This deck closes the front of a robot's hull and carries its lifting arm. Datum: hull front, centre line; y runs rearward, x to the left.

- It covers x ±118 mm and y 0 to 245 mm; the next deck begins at 245.5.
- The hull rims have M4 threads at x ±105, y 24, 92, 160 and 228, the front wall M3 threads at x ±63, y 3. A foam gasket lies between, its squeeze set by washers.
- The arm's base plate stands on top, with six M8 threads for screws from below. Their grid, x ±40 by y 0, 52 and 104, starts at (-6, 45) and is turned 6 degrees clockwise seen from above. The base's front edge is 52 mm ahead of the first row.
- The arm tips forward with 170 N·m.
- Two cable clips with M4 screws sit at (78, 236) and (-42, 236).
- Outdoor use; 60 a year.

The tipping moment decides the thickness. The base reaches past the deck's front edge, so it pivots on that edge, about 45 mm ahead of the first row. The rear pair of M8 screws pulls hardest: 170,000 × 149 / 67,300 = 376 N each. That force bends the deck over the 70 mm, at most, out to the rim screws. A 52 mm strip, less its 9 mm hole, sees 376 × 70 / 258 = 102 MPa at 6 mm thickness. Aluminium 6061-T6 carries that well.

The deck is a flat plate, cut by laser with all its clearance holes, so the skewed grid costs nothing extra. The M8 holes are 9 mm, the M4 holes 4.5 mm. Only the two clip holes are tapped, in a jig.

The plate stays free of ribs and folds, which keeps its underside flat on the gasket. It is anodised against weather.

CAD program (build123d, mm):

```python
"""Front deck."""

import math
from collections import namedtuple
from build123d import *

HULL_X = 118
WALL_T = 6
DECK_T, DECK = 6, 155
DECK_SEAMS, DECK_SCREW_X = (245, 505), 105
SHOULDER_AT, ARM_SKEW = (-6, 45, 245), -6
BASE_T = 10
GEAR_FOOT = 80


def on(face, level, *points):
    """Places on a face, their z out of it; points are the two other coordinates, in x, y, z order."""
    k, way = "XYZ".index(face[1]), [0, 0, 0]
    way[k] = 1 if face[0] == "+" else -1
    across = [(0, 1, 0), (0, 0, 1), (1, 0, 0)][k]
    return [Location(Plane((*p[:k], level, *p[k:]), across, tuple(way))) for p in points or [(0, 0)]]


def within(*frames):
    """Each place of the last list in each frame of the lists before it."""
    places = [Location()]
    for frame in frames:
        places = [a * b for a in places for b in (frame if isinstance(frame, list) else [frame])]
    return places


def grid(us, vs):
    return [(u, v) for u in us for v in vs]


def both(half, middle=0):
    return middle - half, middle + half


ARM = Pos(*SHOULDER_AT) * Rot(0, 0, ARM_SKEW)
Screws = namedtuple("Screws", "standard d length places")
CAP = "ISO4762"
BUTTON = "ISO7380"
SUNK = "ISO10642"
PITCH = {3: 0.5, 4: 0.7, 5: 0.8, 6: 1, 8: 1.25, 10: 1.5}
CLEARANCE = {2.9: 3.4, 3: 3.4, 4: 4.5, 5: 5.5, 6: 6.6, 8: 9}
FRONT_DECK_SCREWS = Screws(BUTTON, 4, 12, on("+Z", DECK, *grid(both(DECK_SCREW_X), (24, 92, 160, 228))))
EDGE_SCREWS = Screws(BUTTON, 3, 16, on("+Z", DECK, *grid(both(63), [WALL_T / 2])))
BASE_SCREWS = Screws(CAP, 8, 16, on("-Z", -GEAR_FOOT - BASE_T - DECK_T, *grid(both(40), (0, 52, 104))))
CLIP_T = 2
DECK_CLIPS = on("+Z", DECK + CLIP_T, (78, 236), (-42, 236))


def clip_screws(*places, short=False):
    return Screws(BUTTON, *((3, 5) if short else (4, 8)), list(places))


def rect(u0, u1, v0, v1, r=0):
    with BuildSketch() as sketch, Locations(((u0 + u1) / 2, (v0 + v1) / 2)):
        RectangleRounded(u1 - u0, v1 - v0, r) if r else Rectangle(u1 - u0, v1 - v0)
    return sketch.sketch


def outline(*corners):
    """A polygon of corners (u, v) or (u, v, radius)."""
    with BuildSketch() as sketch:
        Polygon(*[c[:2] for c in corners], align=None)
        for u, v, r in (c for c in corners if len(c) > 2):
            fillet(sketch.vertices().sort_by_distance((u, v, 0))[0], r)
    return sketch.sketch


def pad(sketch, axis, start, end, mode=Mode.ADD):
    """Extrudes along an axis a sketch that is drawn in the two other coordinates."""
    plane = {"X": Plane.YZ.offset(start), "Y": Plane.XZ.offset(-start), "Z": Plane.XY.offset(start)}[axis]
    extrude(plane * sketch, end - start, dir=tuple(int(axis == a) for a in "XYZ"), mode=mode)


def revolved(profile, places=(Location(),), mode=Mode.ADD):
    """Revolves a half section of (r, z) about the z of each place."""
    with BuildPart() as body:
        revolve(Plane.XZ * outline(*profile), Axis.Z)
    add([place * body.part for place in places], mode=mode)


def holes(places, d, depth, lead=0):
    """Flat-bottomed or through holes; lead is the chamfer of a seat."""
    mouth = [(d / 2 + lead, 0), (d / 2, -lead)] if lead else [(d / 2, 0)]
    revolved([(0, 0), *mouth, (d / 2, -depth), (0, -depth)], places, Mode.SUBTRACT)


def cleared(screws, *frames, counterbore=0):
    """Clearance holes, with the countersinks or counterbores of their heads."""
    r, head = CLEARANCE[screws.d] / 2, 1.12 * screws.d
    mouth = [(0, 0), (r, 0)]
    if screws.standard == SUNK:
        mouth = [(0, 0), (head, 0), (r, r - head)]
    if counterbore:
        mouth = [(0, counterbore), (0.75 * screws.d + 1, counterbore), (0.75 * screws.d + 1, 0), (r, 0)]
    revolved([*mouth, (r, -screws.length), (0, -screws.length)], within(*frames, screws.places), Mode.SUBTRACT)


def tapped(screws, *frames, through=0):
    """Threads at their major diameter: blind, past the screws' tips, or through to that depth."""
    places, pitch, r = within(*frames, screws.places), PITCH[screws.d], screws.d / 2
    if through:
        return holes(places, screws.d, through)
    thread, core = screws.length + 1.5 * pitch, r - pitch / 2
    drilled = thread + 2 * pitch
    revolved([(0, 0), (r, 0), (r, -thread), (core, -thread), (core, -drilled), (0, -drilled - core * math.tan(math.radians(20)))], places, Mode.SUBTRACT)


with BuildPart() as deck:
    pad(rect(*both(HULL_X), 0, DECK_SEAMS[0], 3), "Z", DECK - DECK_T, DECK)
    cleared(FRONT_DECK_SCREWS)
    cleared(EDGE_SCREWS)
    cleared(BASE_SCREWS, ARM)
    tapped(clip_screws(*DECK_CLIPS), through=10)

result = deck.part
```
